Twelve motor-controller boards a year need a cover against dirt and splashes inside a robot's open track unit. A board is 50 x 72 mm, with M3 screws 4 mm in from each edge at the corners, and sits in a tray whose rim is level with its top and 1.5 mm wider all round. From the board's centre, power plugs of about 10 x 5 mm enter from above at (±9, -31) and (0, -22). Signal plugs 4.5 mm wide enter at (±10, 31), 9.8 long; (0, 31), 5.8 long; and, turned a quarter, at (-21, 20), 11.8 long, and (-21, 7), 7.8 long. Sockets stand up to 10 mm high. A foam sheet will be stuck on top to close round the leads, and the same corner screws should hold tray, board and cover.

The eight windows, the four screw wells and the hollow inside all open straight up or down, so a plain two-part mould could form them, but twelve a year cannot pay for even that. The lid is printed in PA12 powder, which needs no tooling or supports.

It is 53 x 75 mm outside, level with the tray, with 1.2 mm walls. Its rim is bedded on the tray's in silicone, because two printed faces held only at the corners would let splashes through. The 12 mm of room inside leaves 2 mm over the tallest socket.

At each corner the wall steps inward to form an open well. Its walls stand 3.3 mm from the screw's axis, clear of a 5.5 mm head. The head presses on a 1.5 mm pad that lies directly on the board, so one screw clamps lid, board and tray and does not bend the roof.

Each window is 0.5 to 1 mm larger than its plug. The roof between them stays flat, as a land for the glued foam.

The part in build123d (millimetres):

```python
"""Controller lid."""

from build123d import *

CLEAR = {3: 3.4, 4: 4.5, 5: 5.5, 6: 6.6}
PRINT_WALL, PRINT_PLAY = 1.2, 0.3  # covers of sintered nylon
BOARD_HOLE_INSET = 4
BOARD_CORNER = 2
CONTROLLER_SIZE = (50, 72)
CONTROLLER_ROOM = 12
CONTROLLER_SOCKETS = dict(supply=(-9, -31), onward=(9, -31), motor=(0, -22), bus=(-10, 31), bus_onward=(10, 31), brake=(0, 31), encoder=(-21, 20), sensor=(-21, 7))
BOX_PAD = 1.5
BOX_WELL = 6.6
BOX_WINDOWS = dict(supply=(11, 6), onward=(11, 6), motor=(11, 6), bus=(10.5, 5), bus_onward=(10.5, 5), brake=(6.5, 5), encoder=(5, 12.5), sensor=(5, 8.5))  # pass the plugs


def corners_of(size, inset):
    return [(sx * (size[0] / 2 - inset), sy * (size[1] / 2 - inset)) for sx in (-1, 1) for sy in (-1, 1)]


CONTROLLER_HOLES = corners_of(CONTROLLER_SIZE, BOARD_HOLE_INSET)


def box_outline(inset=0.0, wells=False):
    """Round a controller's board; the lid's corners are cut back for the screws."""
    margin = PRINT_PLAY + PRINT_WALL - inset
    with BuildSketch() as outline:
        RectangleRounded(*[size + 2 * margin for size in CONTROLLER_SIZE], BOARD_CORNER + margin)
        if wells:
            with Locations(*corners_of(CONTROLLER_SIZE, BOARD_HOLE_INSET - BOX_WELL / 2)):
                RectangleRounded(2 * (BOX_WELL + inset), 2 * (BOX_WELL + inset), BOX_WELL / 2 + inset, mode=Mode.SUBTRACT)
    return outline.sketch


with BuildPart() as lid:
    extrude(box_outline(), amount=BOX_PAD)
    extrude(box_outline(wells=True), amount=CONTROLLER_ROOM + PRINT_WALL)
    extrude(box_outline(PRINT_WALL, wells=True), amount=CONTROLLER_ROOM, mode=Mode.SUBTRACT)
    with BuildSketch(Plane.XY.offset(CONTROLLER_ROOM)):
        for name, size in BOX_WINDOWS.items():
            with Locations(CONTROLLER_SOCKETS[name]):
                RectangleRounded(*size, 0.5)
    extrude(amount=PRINT_WALL, mode=Mode.SUBTRACT)
    with Locations(*CONTROLLER_HOLES):
        Hole(CLEAR[3] / 2)

result = lid.part
```
